- The fixed half of an upright pivot, on which an arm with a welding torch swings by hand through 90 degrees.
- It stands on a bracket of square steel tube, 80 mm wide with 5 mm walls, to which it is joined for good. Its top face, 56 mm above the bracket, is the datum.
- A bronze bush of 70.09 mm outside is pressed in from above; its 84 mm flange rests on the top face.
- A 12 mm pin in the arm, 50 mm from the axis, reaches 9 mm below the datum and must be stopped at both ends of the swing.
- An M10 set screw, 26 mm below the datum, passes through the bush to brake and retain the arm's journal.
- Loads: about 80 N m of tilting from the arm, and 100 N of hand push at 750 mm against the stops.
- 30 a year, in a dusty workshop.

Nearly every surface here is round about one axis, so I turn the hub from S235 bar: 120 mm outside, 56 mm high, bored 70 mm for the bush's press fit.

The stop decides the diameter. A milled arc, 13 mm wide and 10 mm deep, lets the 12 mm pin run with a little air beside and below it. It lies between radii of 43.5 and 56.5 mm, which leaves 8.5 mm of wall to the bore and 3.5 mm outside. The arc's ends are set so that the pin stops after 90 degrees. A push of 75 N m puts 75 / 0.05 = 1.5 kN on the pin.

One radial M10 thread takes the brake screw. The wall there is 25 mm thick, so the thread is long and guides the screw well. The hub is welded to the bracket and painted before the bush goes in. The bore, the top face and the thread are masked for that: a coat of 0.05 mm would take 0.1 mm off the bore, more than the press fit's 0.09 mm.

CAD program (CadQuery, mm):

```python
"""Swing hub, drawn upside down: z = 0 is its top face, the datum, and z runs down to the bracket at 56."""

import math
import cadquery as cq

HUB = 56
D, BUSH = 120, 70
STOP, CATCH, GROOVE = 50, 9, 26


def stop_groove(start, swing, pin=12, deep=CATCH + 1):
    """The arc in which a stop pin runs."""
    first, last = start + 0.5, start + swing - 0.5
    middle = (first + last) / 2
    inner, outer = STOP - (pin + 1) / 2, STOP + (pin + 1) / 2

    def polar(radius, angle):
        return radius * math.cos(math.radians(angle)), radius * math.sin(math.radians(angle))

    return (
        cq.Workplane("XY")
        .moveTo(*polar(outer, first))
        .threePointArc(polar(outer, middle), polar(outer, last))
        .tangentArcPoint(polar(inner, last), relative=False)
        .threePointArc(polar(inner, middle), polar(inner, first))
        .tangentArcPoint(polar(outer, first), relative=False)
        .close()
        .extrude(deep)
    )


def make_swing_hub():
    r, bore = D / 2, BUSH / 2
    hub = (
        cq.Workplane("XZ")
        .polyline([(bore + 1, 0), (r - 1, 0), (r, 1), (r, HUB - 3), (r - 3, HUB), (bore, HUB), (bore, 1)])
        .close()
        .revolve(360, (0, 0, 0), (0, 1, 0))
    )
    # a set screw runs in a groove round the arm's journal: it retains and brakes the pivot
    friction = cq.Workplane("XZ", origin=(0, r, GROOVE)).circle(10 / 2).extrude(30)
    return hub.cut(stop_groove(180, 90)).cut(friction)


result = make_swing_hub()
```
